With this key pulled out, a robotic mower can't start. The key sits in a blind socket in the keypad deck, under a lid, and a sensor notices it through the plastic.

Datum: the socket's axis at deck level.

- The socket is 10.5 mm across at the deck, 10.2 mm at its floor, and 8 mm deep.
- The key carries a magnet 6 mm across and 5 mm long. The sensor's board ends 8 mm to the side of the axis, with its top 7 mm below the deck, so the magnet belongs low in the socket.
- A rib in the closed lid passes 10.8 mm above the deck and must keep the key down.
- The keypad film begins 9 mm from the axis.
- Wet or gloved fingers pull it out. It must be easy to see.
- Outdoors, sun and rain, 0 to 50 °C.
- Quantity: 30,000 a year.

Fingers, sun and visibility lead to red ASA, moulded in one piece and parted under the flange.

The plug is 10 mm across at the deck and 9.7 mm at its end, so it has about 0.24 mm of play all round and slides out freely. It is 7.5 mm long and stays off the socket's floor. The magnet is glued into the end of the plug, as low as it can go. Above it a 4.8 mm core continues the hole, so there is no thick lump to sink.

A flange 16 mm across and 2 mm thick rests on the deck, 1 mm clear of the keypad film. The handle is a blade 15 mm wide and 2.6 mm thick that ends 10 mm above the deck. The lid's rib then leaves it only 0.8 mm to rise.

The part in OpenSCAD (millimetres):

```openscad
// Safety key.

$fn = 96;
eps = 0.01;

GLUE = 0.1;
SWITCH_MAGNET_D = 6;  // the key's magnet, which works through the socket's wall
SWITCH_MAGNET_H = 5;
KEY_H = 10;

FLANGE_D = 16;
FLANGE_H = 2;
BOSS_D = 10;
BOSS_H = 7.5;
BORE_H = 7;

GRIP_L = 15;
GRIP_W = 2.6;
GRIP_R = 1;

// How far a wall of height h leans inward at the draft angle.
function taper(h, draft) = h * tan(draft);

// An upright rounded rectangle, narrowing by the draft angle.
module drafted(length, width, radius, h, draft) {
    hull()
        for (x = [-1, 1], y = [-1, 1])
            translate([x * (length / 2 - radius), y * (width / 2 - radius), 0])
                cylinder(h = h, r1 = radius, r2 = radius - taper(h, draft));
}

// A round core pin, d across at z = 0, that reaches eps below it.
module core_pin(d, h, draft) {
    translate([0, 0, -eps])
        cylinder(h = h + eps, r1 = d / 2 + taper(eps, draft), r2 = d / 2 - taper(h, draft));
}

module key() {
    difference() {
        union() {
            cylinder(h = FLANGE_H, d = FLANGE_D);
            translate([0, 0, -BOSS_H])
                cylinder(h = BOSS_H, r1 = BOSS_D / 2 - taper(BOSS_H, 1), r2 = BOSS_D / 2);
            translate([0, 0, FLANGE_H])
                drafted(GRIP_L, GRIP_W, GRIP_R, KEY_H - FLANGE_H, 1.5);
        }
        translate([0, 0, -BOSS_H]) {
            core_pin(SWITCH_MAGNET_D + 2 * GLUE, SWITCH_MAGNET_H, 0.55);
            core_pin(SWITCH_MAGNET_D - 1, BORE_H, 1);
        }
    }
}

key();
```
